A compressed-air filter and regulator has to hang beside the left column of a bench glue dispenser. Hirers will snag the supply hose, so reckon with 50 N downward at the inlet.

Take the centre of the regulator's body as origin. The column's face is 30 mm to the right, with two M4 threads one above the other, 6 mm above and 14 mm below the origin. The regulator has an M30 x 1.5 neck on top that rises from a shoulder 26 mm up, and a knurled ring comes with it. Above the neck sits the knob, 28 mm across, which reaches 76 mm up. Its body reaches 19 mm to each side. The hose inlet is 76 mm in front. The boxes above begin 108 mm up, and a push-in fitting under them hangs down to 91 mm, over the knob. The bench is 100 mm below, but the machine can be moved to its edge.

The unit must come off for bowl cleaning without disturbing the column. One per machine, 200 a year.

The regulator already has a neck and ring for panel mounting, so a shelf with one hole will hold it. I bend an angle from 3 mm DC01 sheet, laser-cut and powder-coated black.

The shelf's underside is at 26 mm, on the regulator's shoulder. A 30.5 mm hole lets the neck through, and the ring clamps from above. With the ring off and the machine at the bench's edge, the unit drops out downward while the bracket stays on the column. The ring, 7 mm high, comes off over the knob at 76 + 7 = 83 mm, below the fitting at 91 mm; the 28 mm knob then passes the hole.

The upright leg is 52 mm high, with two 4.5 mm holes for the column's threads. It leaves 8 mm to the regulator's body, enough for low screw heads.

Width is 42 mm, which leaves metal at both sides of the hole. At the bend the snagged hose gives 50 × 27 / (42 × 3² / 6) = 21 N/mm² in bending. Its 76 mm lever adds 50 × 76 / (42 × 3² / 3) = 30 N/mm² in twist. Both are low for this steel.

The model, in FreeCAD:

```python
"""Filter bracket."""

import FreeCAD as App
import Part
from FreeCAD import Vector

RIGHT = Vector(1, 0, 0)
UP = Vector(0, 0, 1)
CLEAR = {3: 3.4, 4: 4.5, 5: 5.5, 6: 6.6, 8: 9}
BASE_W = 780
COLUMN_W = 28
COLUMN_Y = 280
COLUMN_X = (BASE_W + COLUMN_W) / 2
RIB_Y = 4
BRACKET_T = 3
AIR_AT = (-448, COLUMN_Y + RIB_Y, 100)
AIR_NECK = 26
AIR_SCREWS = (6, -14)


def drill(shape, d, depth, points, way=UP):
    """Holes from their mouths; way points out of the face."""
    return shape.cut([Part.makeCylinder(d / 2, depth, p, way * -1) for p in points])


def round_bend(shape, x, z, radius):
    """Rounds the edge along y that runs through (x, z)."""
    edges = [e for e in shape.Edges
             if e.BoundBox.YLength > 1
             and abs(e.CenterOfMass.x - x) < 0.01
             and abs(e.CenterOfMass.z - z) < 0.01]
    return shape.makeFillet(radius, edges)


wall, top = -COLUMN_X - COLUMN_W / 2 - AIR_AT[0], AIR_NECK + BRACKET_T
low = AIR_SCREWS[1] - 9
section = [
    (wall, low),
    (wall, top),
    (-20, top),
    (-20, top - BRACKET_T),
    (wall - BRACKET_T, top - BRACKET_T),
    (wall - BRACKET_T, low),
]
points = [Vector(x, -21, z) for x, z in section]
bracket = Part.Face(Part.makePolygon(points + points[:1])).extrude(Vector(0, 42, 0))
bracket = round_bend(bracket, wall, top, 2 * BRACKET_T)
bracket = round_bend(bracket, wall - BRACKET_T, top - BRACKET_T, BRACKET_T)

bracket = drill(bracket, 30.5, BRACKET_T, [Vector(0, 0, top)])
bracket = drill(bracket, CLEAR[4], BRACKET_T, [Vector(wall, 0, z) for z in AIR_SCREWS], RIGHT)

result = bracket
Part.show(result)
```
